A drone's parcel hook hangs on a 1 mm cord and is drawn up into a dock. This part joins cord and jaw. Datum: its top, on the axis; depths downward, mm.

- Dock: bore 27.2, narrowing at 45° to 11.2 at the top.
- A 5 mm lock bolt enters sideways at depth 13.5, to 9.8 from the axis.
- The cord comes down the axis; its spliced eye goes round a 3 mm pin at depth 22.
- The jaw, 4 thick, swings 80° on a 4 mm pin at depth 55. Beside it on that pin sits a damper, 10 across and 8 long.
- A 3 mm stop pin lies 9.5 to one side of the pivot; a 2.5 mm spring pin 9 to the other, at depth 20.5.
- Load 80 N, 213 N in a snag.
- Empty, it must weigh at least 150 g to keep the cord straight.
- Sea spray, knocks on steel decks. 30 a year.

Weight is wanted here and salt is certain, so the body is solid 316 stainless, turned from bar and then slotted and drilled. At 26 mm across and 62 long it weighs about 165 g. Strength follows by itself: across the jaw's pin some 200 mm² remain, about 1 MPa on average at 213 N.

The top tapers at 45° from 10 to 26 mm, matching the dock, so the hook centres itself as it is drawn in. The groove is 7 wide for the 5 mm bolt, which allows for a docking height that varies by a millimetre either way. Its floor of 19 mm leaves the bolt's tip 0.3.

A 3 mm bore, flared to 5 at the top against chafing, leads the cord into a slot 6 mm wide. The slot runs from depth 17 to the bottom and holds eye, spring and jaw. Pin holes are 0.02 under size for a press fit. The damper's bore opens through one cheek only, so the other still grips the jaw's pin.

The part in FreeCAD (millimetres):

```python
"""Hook body. z from its top. The line goes down the middle and ends in a spliced eye round the pin in the slot."""

import FreeCAD as App
import Part
from FreeCAD import Vector

PRESS = 0.02
HOOK_D, HOOK_L, HOOK_SLOT, HOOK_HEAD, HOOK_PIVOT, HOOK_NOSE = 26, 62, 6, 17, 55, 8
LINE_BORE, LINE_MOUTH, LINE_PIN = 3, 5, (0, 33)  # LINE_PIN: from the jaw's pivot
DAMPER_D = 10
LOCK_DEPTH = 13.5
LOCK_GROOVE_D = 19
LOCK_GROOVE_W = 7
JAW_STOP = 9.5
SPRING_ANCHOR = (-9, 34.5)


def half_section(points):
    """The face (radius, z) that a turned piece is revolved from."""
    points = [Vector(r, 0, z) for r, z in points]
    return Part.Face(Part.makePolygon(points + points[:1]))


AFT = Vector(0, 1, 0)
HOOK_PINS = [(0, 0, 4), (JAW_STOP, 0, 3), (*SPRING_ANCHOR, 2.5), (*LINE_PIN, 3)]  # from the jaw's pivot, and diameter

low, high = -LOCK_DEPTH - LOCK_GROOVE_W / 2, -LOCK_DEPTH + LOCK_GROOVE_W / 2
body = half_section([(LINE_MOUTH / 2, 0), (HOOK_D / 2 - HOOK_NOSE, 0), (HOOK_D / 2, -HOOK_NOSE), (HOOK_D / 2, high), (LOCK_GROOVE_D / 2, high), (LOCK_GROOVE_D / 2, low), (HOOK_D / 2, low),
                     (HOOK_D / 2, 1 - HOOK_L), (HOOK_D / 2 - 1, -HOOK_L), (0, -HOOK_L), (0, -HOOK_HEAD - 1), (LINE_BORE / 2, -HOOK_HEAD - 1),
                     (LINE_BORE / 2, (LINE_BORE - LINE_MOUTH) / 2)]).revolve(Vector(0, 0, 0), Vector(0, 0, 1), 360)
body = body.cut(Part.makeBox(2 * HOOK_D, HOOK_SLOT, HOOK_L - HOOK_HEAD, Vector(-HOOK_D, -HOOK_SLOT / 2, -HOOK_L)))
for x, z, d in HOOK_PINS:
    body = body.cut(Part.makeCylinder((d - PRESS) / 2, 2 * HOOK_D, Vector(x, -HOOK_D, z - HOOK_PIVOT), AFT))
body = body.cut(Part.makeCylinder((DAMPER_D - PRESS) / 2, HOOK_D, Vector(0, 0, -HOOK_PIVOT), AFT))

result = body
Part.show(result)
```
